We need the body and faceplate of a fibre cassette, 4,000 a year, for indoor racks. Measure from the faceplate's front, bottom edge and centreline.

- Panel: faceplate 130 × 29 mm ±0.5; the body passes a 104 × 30 opening.
- Inside: 98 wide, 110 long and 25 high for fibre.
- Front: six adapters at 15.3 pitch, bodies 9.5 × 13, M2 screws 18 apart vertically.
- Rear: two adapters at ±8.1, bodies 9.9 × 15.2, screws 20 apart.
- Latches at ±59: nose 6.6, three slots 2.3 wide at a 5.6 neck. A sixth of a turn locks them; their groove takes 1.2 mm.
- All these centres are 14.3 up.
- Below: a 1 mm floor on four M3 rivet nuts (shank 5, head 5.8) at ±44, 28 and 88 back.
- A 91 mm wide frame enters from below, behind the front adapters' ends at 12.9.

Pulls: 40 N forward on a front adapter, 50 N rearward on a rear one.

The latch groove takes 1.2 mm, so I use 1.0 mm DC01 steel, which is 1.14 with powder on both faces. One laser-cut blank folds six times at 1 mm inside radius into top, end walls, sides and two lips.

The body is 101.6 wide and 114.5 deep, leaving 99.6 × 112.5 inside. The sides start 2.8 mm back because the ears need that space in the flat blank. The lips turn inward, as outward ones would not pass the opening. They run from 20 to 96 mm back, so the frame has 7 mm to pass behind the front adapters.

Adapter cut-outs are 0.4 mm over the bodies, of which the powder takes 0.14. Each latch hole is 6.9 mm with three 1.8 mm tongues reaching in to 5.6 across. They pass down the slots and catch after the turn. These holes and those for the rivet nuts are masked.

The end walls hang from their top bends, so both pulls need a test.

The model, in FreeCAD:

```python
"""Shell."""

import FreeCAD as App
import Part
from FreeCAD import Vector

T, BEND_R = 1, 1
OUT_R = BEND_R + T
FACE_W, WIDTH, DEPTH, HEIGHT = 130, 101.6, 114.5, 28.6
MID = HEIGHT / 2
EAR_R = 2.5
EDGE_R = 0.5
RELIEF, SEAM = 2.6, 0.5  # depth of the corner notches; gap at the walls' free edges
SIDE_FROM, SIDE_TO = 2.8, DEPTH - T - SEAM  # the sides start clear of the ears in the flat
SIDE_FOOT = T + 0.3  # the floor seats on the lips alone
FLOOR_L = DEPTH - T - SEAM
FLOOR_Y = DEPTH - FLOOR_L / 2
LIP_L, LIP_NOTCH_W, LIP_NOTCH_H = 76, 2.5, 2.5
LIP_W = 12  # inward lips that carry the floor
NUT_X, NUT_PITCH = WIDTH / 2 - 6.8, 60  # four M3 blind rivet nuts, set from outside after coating
NUT_HOLE = 5
NUT_SINK = 5.8
LATCH_PITCH = 118
PORTS, PORT_PITCH = 6, 15.3
LC_W = 9.5
LC_H = 13
LC_SCREWS = 18
MPO_PITCH = 16.2
MPO_W = 9.9
MPO_H = 15.2
MPO_SCREWS = 20
LEGS = 3
GROMMET_D = 6.6
GROOVE_D = 5.6
LATCH_HOLE, TONGUE_W = GROMMET_D + 0.3, 1.8  # bayonet hole in the ear
CUTOUT_PLAY = 0.4  # leaves 0.25 after coating
PORT_XS = [(PORTS - 1) / 2 * PORT_PITCH - i * PORT_PITCH for i in range(PORTS)]  # port 1 is on the right
MPO_XS = [-MPO_PITCH / 2, MPO_PITCH / 2]
LATCH_XS = [-LATCH_PITCH / 2, LATCH_PITCH / 2]
FRONT_SCREWS = [(x, MID + s * LC_SCREWS / 2) for x in PORT_XS for s in (1, -1)]
REAR_SCREWS = [(x, MID + s * MPO_SCREWS / 2) for x in MPO_XS for s in (1, -1)]
FLOOR_SCREWS = [(sx * NUT_X, FLOOR_Y + sy * NUT_PITCH / 2) for sx in (-1, 1) for sy in (-1, 1)]
SCREW_HOLE = 2.4

X, Y, Z = Vector(1, 0, 0), Vector(0, 1, 0), Vector(0, 0, 1)


def latch_hole():
    """Three tongues pass down the grommet's slots; a sixth of a turn seats them on the flats in its groove"""
    tongue = Part.makeBox(T, T, TONGUE_W, Vector(GROOVE_D / 2, 0, -TONGUE_W / 2))
    tongues = [tongue.rotated(Vector(), Y, 90 + i * 360 / LEGS) for i in range(LEGS)]
    return Part.makeCylinder(LATCH_HOLE / 2, T, Vector(), Y).cut(tongues)


def round_edges(solid, z, radius):
    """Round the edges that run along Y at height z"""
    edges = []
    for edge in solid.Edges:
        a, b = edge.Vertexes[0].Point, edge.Vertexes[-1].Point
        if abs(a.z - z) < 1e-6 and abs(b.z - z) < 1e-6 and abs(a.x - b.x) < 1e-6:
            edges.append(edge)
    return solid.makeFillet(radius, edges)


def channel(span, length):
    """Flat top with a bend down each side"""
    outer = Part.makeBox(span, length, RELIEF, Vector(-span / 2, 0, 0))
    inner = Part.makeBox(span - 2 * T, length, RELIEF - T, Vector(T - span / 2, 0, 0))
    return round_edges(outer, RELIEF, OUT_R).cut(round_edges(inner, RELIEF - T, BEND_R))


def cutouts(xs, y, width, height):
    """Rectangular openings at mid height in a wall that starts at y"""
    return [Part.makeBox(width, T, height, Vector(x - width / 2, y, MID - height / 2)) for x in xs]


def screw_holes(points, y):
    """Screw holes in a wall that starts at y"""
    return [Part.makeCylinder(SCREW_HOLE / 2, T, Vector(x, y, z), Y) for x, z in points]


bayonet = latch_hole()

# Top with its four bends
across = channel(WIDTH, DEPTH - OUT_R - SIDE_FROM).translated(Vector(0, SIDE_FROM, HEIGHT - RELIEF))
along = channel(DEPTH, WIDTH - 2 * OUT_R).rotated(Vector(), Z, 90)
along = along.translated(Vector(WIDTH / 2 - OUT_R, DEPTH / 2, HEIGHT - RELIEF))
top = across.fuse(along)

# Side walls, open for the lips and notched at both ends of them
side = Part.makeBox(
    T, SIDE_TO - SIDE_FROM, HEIGHT - RELIEF - SIDE_FOOT, Vector(WIDTH / 2 - T, SIDE_FROM, SIDE_FOOT)
)
opening_l = LIP_L + 2 * LIP_NOTCH_W
side = side.cut(
    Part.makeBox(T, opening_l, LIP_NOTCH_H, Vector(WIDTH / 2 - T, FLOOR_Y - opening_l / 2, T))
)
other_side = side.mirror(Vector(), X)

# Lips: an upturned channel without its middle, its flanges run into the side walls
lips = channel(WIDTH, LIP_L).rotated(Vector(), Y, 180)
lips = lips.translated(Vector(0, FLOOR_Y - LIP_L / 2, T + RELIEF))
lips = lips.cut(
    Part.makeBox(WIDTH - 2 * LIP_W, LIP_L, RELIEF, Vector(LIP_W - WIDTH / 2, FLOOR_Y - LIP_L / 2, T))
)

# Faceplate with its ears: LGX single slot
face = Part.makeBox(FACE_W, T, HEIGHT, Vector(-FACE_W / 2, 0, 0))
face = round_edges(face, 0, EAR_R)
face = round_edges(face, HEIGHT, EDGE_R)
face = face.cut(Part.makeBox(WIDTH, T, RELIEF, Vector(-WIDTH / 2, 0, HEIGHT - RELIEF)))
face = face.cut(
    cutouts(PORT_XS, 0, LC_W + CUTOUT_PLAY, LC_H + CUTOUT_PLAY) + screw_holes(FRONT_SCREWS, 0)
)
for x in LATCH_XS:
    face = face.cut(bayonet.translated(Vector(x, 0, MID)))

# Rear wall
rear = Part.makeBox(
    WIDTH, T, HEIGHT - RELIEF - T - SEAM, Vector(-WIDTH / 2, DEPTH - T, T + SEAM)
)
rear = rear.cut(
    cutouts(MPO_XS, DEPTH - T, MPO_W + CUTOUT_PLAY, MPO_H + CUTOUT_PLAY)
    + screw_holes(REAR_SCREWS, DEPTH - T)
)

shell = top.multiFuse([side, other_side, lips, face, rear]).removeSplitter()

# Rivet nut holes, countersunk from below
for x, y in FLOOR_SCREWS:
    hole = Part.makeCylinder(NUT_HOLE / 2, T, Vector(x, y, T))
    sink = Part.makeCone(NUT_SINK / 2, NUT_HOLE / 2, (NUT_SINK - NUT_HOLE) / 2, Vector(x, y, T))
    shell = shell.cut([hole, sink])

result = shell.removeSplitter()
Part.show(result)
```
